Left rear leg of a folding garden chair, used outdoors; 20,000 a year. Datum: floor at the chair's front toe, x rearward, z up, mm. The foot stands around x = 475. Depths run from the inner face; the strut's packing starts at 21.

- Seat axle, 10 mm, at (-16, 420), ending at depth 18.7 under a 14.5 × 2 bolt head. The leg must float 0.8 under that head, which stays below the surface.
- Strut axle, 10 mm, pressed through at (34, 381).
- A 12 mm guide pin reaches 9.2 deep. Open, it is at (225, 226) and must touch no end stop. Folding moves it 219 along the leg, down at 42°, where it must stop.
- Tenons 35 × 8 × 14 enter the inner face. Bar centres: (185, 244) at -37.5° and (444, 54) at 137°; tenons 4 mm left of those directions.

Foot load: up to 616 N.

The pin's path decides the inner face. A groove 12.5 mm wide and 10 mm deep gives the pin 0.5 mm of side play and 0.8 mm at its tip. It runs 2 mm past the open position and ends exactly where the folded pin must stop.

The leg is routed acacia, 21 mm thick and about 45 mm deep at the crossing, with the grain at 40 degrees, along the leg. There the foot load makes 616 × 250 ≈ 154 N·m, or about 23 MPa. The groove lies near the middle of the depth, where it takes only about 1 % of the bending stiffness.

The seat axle runs in 10.2 mm. Its recess is 3.1 mm deep: 2.3 mm to the axle's end and 0.8 mm of float. The strut axle is pressed into 9.9 mm. Mortises are 15 mm deep, with corner reliefs under the bars' shoulders for the square tenon edges. The sole is level and the heel rounded.

The part in OpenSCAD (millimetres):

```openscad
// Left leg. The outer face is up.

$fn = 96;
eps = 0.01;

// A point of the side view, so far along and to the left of a direction.
function step(point, angle, along, across = 0) =
    point + [along * cos(angle) - across * sin(angle), along * sin(angle) + across * cos(angle)];

FRAME_T = 21;  // posts and rear legs
EASE = 2;  // radius of the edges
BAR_W = 35;  // stretchers and back rails
BAR_T = 16;
BAR_EASE = 3;
TENON_T = 8;
GLUE_GAP = 0.2;
MORTISE_DEPTH = 15;
MORTISE_L = BAR_W + GLUE_GAP;
MORTISE_W = TENON_T + GLUE_GAP;
MORTISE_R = BAR_EASE + GLUE_GAP / 2;
TENON_OFF = (BAR_T - TENON_T) / 2;  // from the bar's middle, away from the near edge of its post or leg
PIN_D = 12;
SINK_D = 15.5;  // seat of a bolt's head
SINK_DEPTH = 2.3;
END_PLAY = 0.8;  // under each front seat bolt's head: the leg frame floats on its bushes, whatever the widths come to
LEG_SINK_DEPTH = SINK_DEPTH + END_PLAY;
AXLE_HOLE = 10.2;
NUT_HOLE = 9.9;
TOE = [0, 8];
TOE_RISE = 44.5;
STOP = [199, 233];  // the upper rear stretcher bears on the posts at the stop
STOP_RISE = 2 * atan2(STOP.y - TOE.y, STOP.x - TOE.x) - TOE_RISE;
LEG_UNDER = [134, [[444, 0], [335, 104], [-38, 410]]];
LEG_UPPER = [133, [[505, 9], [400, 110], [-38, 462]]];
LEG_GRAIN = -40;
LEG_TOP_R = 11;
LEG_CORNER_R = 6;
TOE_R = 10;
SOLE_R = 3;
HEEL_R = 15;
SEAT_PIVOT = [325, 395];
SEAT_SLOPE = 4.2;
SEAT_SPAN = 342;
FRONT_PIVOT = step(SEAT_PIVOT, -SEAT_SLOPE, -SEAT_SPAN);
UPPER_BAR = [step(STOP, STOP_RISE, 0, BAR_W / 2), STOP_RISE - 90];  // its edge lies flat on the posts
LOWER_BAR = [[444, 54], 137];
LEG_BARS = [UPPER_BAR, LOWER_BAR];
GUIDE_PIN = [225, 226];  // in the middle of the crossing
GROOVE_ANGLE = -42;
GROOVE_W = 12.5;
GROOVE_DEPTH = 10;
GROOVE_SPARE = 2;
FOLD = 93;  // turn of the seat
PIN_FROM_PIVOT = step([0, 0], -GROOVE_ANGLE, GUIDE_PIN.x - FRONT_PIVOT.x, GUIDE_PIN.y - FRONT_PIVOT.y);
FOLDED_PIVOT = step(SEAT_PIVOT, -SEAT_SLOPE - FOLD, -SEAT_SPAN);
STROKE = sqrt(pow(norm(FOLDED_PIVOT - GUIDE_PIN), 2) - pow(PIN_FROM_PIVOT.y, 2)) - PIN_FROM_PIVOT.x;
GROOVE = [step(GUIDE_PIN, GROOVE_ANGLE, (STROKE - GROOVE_SPARE) / 2), GROOVE_ANGLE];
GROOVE_L = STROKE + GROOVE_SPARE + PIN_D;
ARM_PIVOT = [410, 590];
ARM_SLOPE = 4.5;
ARM_T = 22;
STRUT_SPAN = 218;
STRUT_RISE = 63.3;
BRACKET_AT = 269;
SHEET = 2.5;
BEND_R = 2.5;
EAR_H = 25;
EAR_SLANT = 20;
BEND_Z = SHEET + BEND_R;
EAR_LEAD = (EAR_H - BEND_Z) * tan(EAR_SLANT);
FORK_PIVOT = step(ARM_PIVOT, -ARM_SLOPE, -BRACKET_AT - EAR_LEAD, -ARM_T / 2 - EAR_H);
STRUT_PIVOT = step(FORK_PIVOT, STRUT_RISE, -STRUT_SPAN);

// [centre, radius, first heading, last heading]; the radius is positive in a left turn.
function tangent_arc(start, heading, end) =
    let (
        chord = end - start,
        turn = atan2(chord.y, chord.x) - heading,
        r = norm(chord) / (2 * sin(turn))
    )
    [step(start, heading, 0, r), r, heading, heading + 2 * turn];

// The outline of a leg, counterclockwise, as arcs [centre, radius, first normal, last normal].
// The normals point outwards and the radius of a hollow arc is negative.
function side_outline(first, second, top_r, corner_r) =
    let (
        toe_x = first[1][0].x,
        top_x = first[1][2].x,
        upper1 = tangent_arc(first[1][0], first[0], first[1][1]),
        upper2 = tangent_arc(first[1][1], upper1[3], first[1][2]),
        under1 = tangent_arc(second[1][0], second[0], second[1][1]),
        under2 = tangent_arc(second[1][1], under1[3], second[1][2]),
        // normals where the corners run into the curved edges
        toe = acos((toe_x - TOE_R - upper1[0].x) / (upper1[1] - TOE_R)),
        top = acos((top_x + top_r - upper2[0].x) / (upper2[1] - top_r)),
        corner = 360 - acos((top_x + corner_r - under2[0].x) / (-under2[1] - corner_r)),
        heel = 180 - asin((HEEL_R - under1[0].y) / (-under1[1] - HEEL_R))
    )
    [
        [[toe_x - SOLE_R, SOLE_R], SOLE_R, -90, 0],
        [step(upper1[0], toe, upper1[1] - TOE_R), TOE_R, 0, toe],
        [upper1[0], upper1[1], toe, upper1[3] - 90],
        [upper2[0], upper2[1], upper2[2] - 90, top],
        [step(upper2[0], top, upper2[1] - top_r), top_r, top, 180],
        [step(under2[0], corner, -under2[1] - corner_r), corner_r, 180, corner],
        [under2[0], -under2[1], corner, under2[2] + 90],
        [under1[0], -under1[1], under1[3] + 90, heel],
        [step(under1[0], heel, -under1[1] - HEEL_R), HEEL_R, heel, 270],
    ];

// A leg between two curved edges, with a level sole, a blunt toe and eased edges.
module side_board(first, second, top_r, corner_r) {
    arc_steps = $fn / 4;
    ease_steps = $fn / 12;
    outline = side_outline(first, second, top_r, corner_r);

    // [inset, height] of each ring of points
    levels = [
        for (side = [0, 1], i = [0:ease_steps])
            let (a = 90 * (side - 1 + i / ease_steps))
            [EASE * (1 - cos(a)), (side == 0 ? EASE : FRAME_T - EASE) + EASE * sin(a)]
    ];
    // an arc keeps its last point only where a straight edge follows
    points = [
        for (level = levels, arc = outline, i = [0:(arc[3] % 90 == 0 ? arc_steps : arc_steps - 1)])
            let (a = arc[2] + (arc[3] - arc[2]) * i / arc_steps)
            concat(step(arc[0], a, arc[1] - level[0]), [level[1]])
    ];
    rings = len(levels);
    n = len(points) / rings;

    polyhedron(
        points = points,
        faces = concat(
            [[for (i = [0:n - 1]) i]],
            [[for (i = [0:n - 1]) rings * n - 1 - i]],
            [
                for (k = [0:rings - 2], i = [0:n - 1])
                    let (low = k * n, high = low + n, j = (i + 1) % n)
                    each [[low + i, high + i, high + j], [low + i, high + j, low + j]]
            ]
        ),
        convexity = 6
    );
}

// About the bar's middle. Under the shoulder the cutter runs out at both corners, to let the tenon's square edges in.
module mortise() {
    x = MORTISE_L / 2 - MORTISE_R;
    low = TENON_OFF - MORTISE_W / 2;
    high = TENON_OFF + MORTISE_W / 2;
    translate([0, 0, -eps])
        linear_extrude(MORTISE_DEPTH + eps) {
            translate([-x, low])
                square([2 * x, high - low]);
            for (side = [-1, 1])
                hull()
                    for (y = [low, high - MORTISE_R])
                        translate([side * x, y])
                            circle(r = MORTISE_R);
        }
}

module groove() {
    translate([0, 0, -eps])
        linear_extrude(GROOVE_DEPTH + eps)
            hull()
                for (side = [-1, 1])
                    translate([side * (GROOVE_L - GROOVE_W) / 2, 0])
                        circle(d = GROOVE_W);
}

// In the side view, with the inner face at z = 0
module leg() {
    difference() {
        side_board(LEG_UPPER, LEG_UNDER, LEG_TOP_R, LEG_CORNER_R);

        for (bar = LEG_BARS)
            translate(bar[0])
                rotate(bar[1])
                    mortise();

        translate(GROOVE[0])
            rotate(GROOVE[1])
                groove();

        translate(FRONT_PIVOT) {
            translate([0, 0, -eps])
                cylinder(d = AXLE_HOLE, h = FRAME_T + 2 * eps);
            translate([0, 0, FRAME_T - LEG_SINK_DEPTH])
                cylinder(d = SINK_D, h = LEG_SINK_DEPTH + eps);
        }
        translate([STRUT_PIVOT.x, STRUT_PIVOT.y, -eps])
            cylinder(d = NUT_HOLE, h = FRAME_T + 2 * eps);
    }
}

// The grain runs along X and the origin is on the guide pin, in the middle of the board
rotate(-LEG_GRAIN)
    translate([-GUIDE_PIN.x, -GUIDE_PIN.y, -FRAME_T / 2])
        leg();
```
